The spindle motor of a benchtop spin coater hangs from a plate above a steel base. Four identical supports hold the two apart, and this is the support.

Measured from the base's top face, the plate's underside is at 118.5 mm. The supports stand at (±50, ±50) from the spindle axis. Base and plate are each 10 mm thick and have countersunk holes for M6 screws, whose heads lie 0.2 mm under the outer faces.

An M6 clamping screw runs parallel to each support, 16 mm from its centre. Tightened to 3 N m, it pulls with 3 / (0.2 x 0.006) = 2,500 N, and each support takes that in compression. The plate must not rock.

The place is dry, inside the housing. The whole machine may weigh 15 kg, and one person carries it. Four per machine make 1,200 a year.

The support is a plain column in compression, so I use 20 mm round bar in 6061 and leave its outside as it comes. Only the ends are worked. Each piece is faced to 118.5 mm against the same stop, which keeps the four alike and the plate from rocking.

At 20 mm diameter the column clears the neighbouring M6 screw by 16 - 10 - 3 = 3 mm. Its end face, 19 mm outside the chamfer and 6.5 mm at the thread's mouth, has 250 mm². The clamping force makes 2,500 / 250 = 10 MPa there, which is low for this alloy. Steel would add about 0.75 kg over the four.

Both ends are tapped M6, 14 mm deep. A 20 mm countersunk screw reaches 10.2 mm into the thread, so it tightens well before it runs out of thread. The rims have 0.5 mm chamfers.

The model, in FreeCAD:

```python
"""Post."""

from math import radians, tan

import FreeCAD as App
import Part
from FreeCAD import Vector

PITCH = {3: 0.5, 4: 0.7, 5: 0.8, 6: 1}  # ISO 261 coarse
DRILL_POINT = 140
EDGE = 0.5  # edge break and lead-in
FLOOR_Z = 20
DECK_Z = 160
SHEET = 1.5
BASE_T = 10
PLATE_T = 10
PLATE_Z = DECK_Z - SHEET - PLATE_T
POST_D = 20
POST_L = PLATE_Z - FLOOR_Z - BASE_T
POST_THREAD_L = 14
UP, DOWN = Vector(0, 0, 1), Vector(0, 0, -1)


def drilled_hole(diameter, depth, start, way):
    """A blind hole that ends in the drill's point, from start along way."""
    bore = Part.makeCylinder(diameter / 2, depth, start, way)
    point_l = diameter / 2 / tan(radians(DRILL_POINT / 2))
    point = Part.makeCone(diameter / 2, 0, point_l, start + way * depth, way)
    return [bore, point]


def tapped_hole(size, depth, start, way):
    """A blind thread, drilled three pitches deeper."""
    mouth = size + EDGE
    thread = Part.makeCylinder(size / 2, depth, start, way)
    countersink = Part.makeCone(mouth / 2, 0, mouth / 2, start, way)
    return drilled_hole(size - PITCH[size], depth + 3 * PITCH[size], start, way) + [thread, countersink]


post = Part.makeCylinder(POST_D / 2, POST_L)
post = post.makeChamfer(EDGE, [e for e in post.Edges if isinstance(e.Curve, Part.Circle)])
for start, way in ((Vector(0, 0, 0), UP), (Vector(0, 0, POST_L), DOWN)):
    for tool in tapped_hole(6, POST_THREAD_L, start, way):
        post = post.cut(tool)

result = post.removeSplitter()
Part.show(result)
```
